- Half of a hollow bead that rolls on a pool cleaner's bumper, so that the cleaner slides along ladders and steps.
- The bumper is a 10 mm round strap, straight at this spot. It carries two collars 13.5 mm in diameter, whose outer faces are 8.3 mm either side of the bead's middle.
- The bead must enclose both collars, turn freely on the strap and stay where it is.
- It can't be threaded on from an end, so two halves close round the strap and are joined for good.
- Knocks of up to 15 N; sun, grit and chlorinated water.
- Three beads to a cleaner, which makes 300,000 halves a year.

With 300,000 halves a year, one shape should serve for both sides. The half is a hemisphere 26 mm outside with a 2 mm wall, in ABS. On one side of its rim it has a lip 1.2 mm high, and on the opposite side a rebate 1.3 mm deep. Turned over, each half puts its lip into the other's rebate, and ultrasonic welding closes them. Flat rims would touch over a width of 0.95 mm or more, melt unevenly and weld poorly. So each half has an energy ridge, 0.4 mm high and 0.5 mm wide, on the lip's side of the rim, whose sharp crest melts first. It runs outside the lip at a radius of 12.5 mm, where it meets the flat rim beside the other half's rebate, and stops about 0.6 mm short of each notch, to keep the melt out of the bore. The program draws the half as moulded; welding melts the ridge away.

The bore is 10.5 mm, which leaves 0.25 mm all round the strap. The hollow is 22 mm across; at the collars' outer faces it is still 14.4 mm wide, so they clear it by nearly half a millimetre. The ends close in to the bore beyond them, and that keeps the bead in place.

A two-plate tool is enough, since a half-round rib on its core forms both notches for the strap.

CAD program (CadQuery, mm):

```python
"""Bead half. Two close round the strap, the lip of each in the rebate of the other."""

import cadquery as cq

strap_d = 10
bead_d = 26
bead_wall = 2
bead_play = 0.5


def revolved(points, start, arc):
    """Turn an XZ outline about Z through arc degrees, from start degrees off +X."""
    return (
        cq.Workplane("XZ")
        .polyline(points)
        .close()
        .revolve(arc, (0, 0, 0), (0, 1, 0))
        .rotate((0, 0, 0), (0, 0, 1), start)
    )


r = bead_d / 2 - bead_wall
half = cq.Workplane("XY").sphere(bead_d / 2, angle1=0).cut(cq.Workplane("XY").sphere(r))
half = half.union(revolved([(r, 0), (r + 0.95, 0), (r + 0.9, -1.2), (r + 0.05, -1.2)], 45, 90))
# Energy ridge for the ultrasonic weld, outside the lip; it stops short of the notches, to keep the melt out of the bore
half = half.union(revolved([(r + 1.25, 0), (r + 1.75, 0), (r + 1.5, -0.4)], 28, 124))
half = half.cut(revolved([(r - 1, 0), (r + 1.05, 0), (r + 1, 1.3), (r - 1, 1.3)], 224, 92))
half = half.cut(cq.Workplane("YZ").circle((strap_d + bead_play) / 2).extrude(bead_d, both=True))

result = half
```
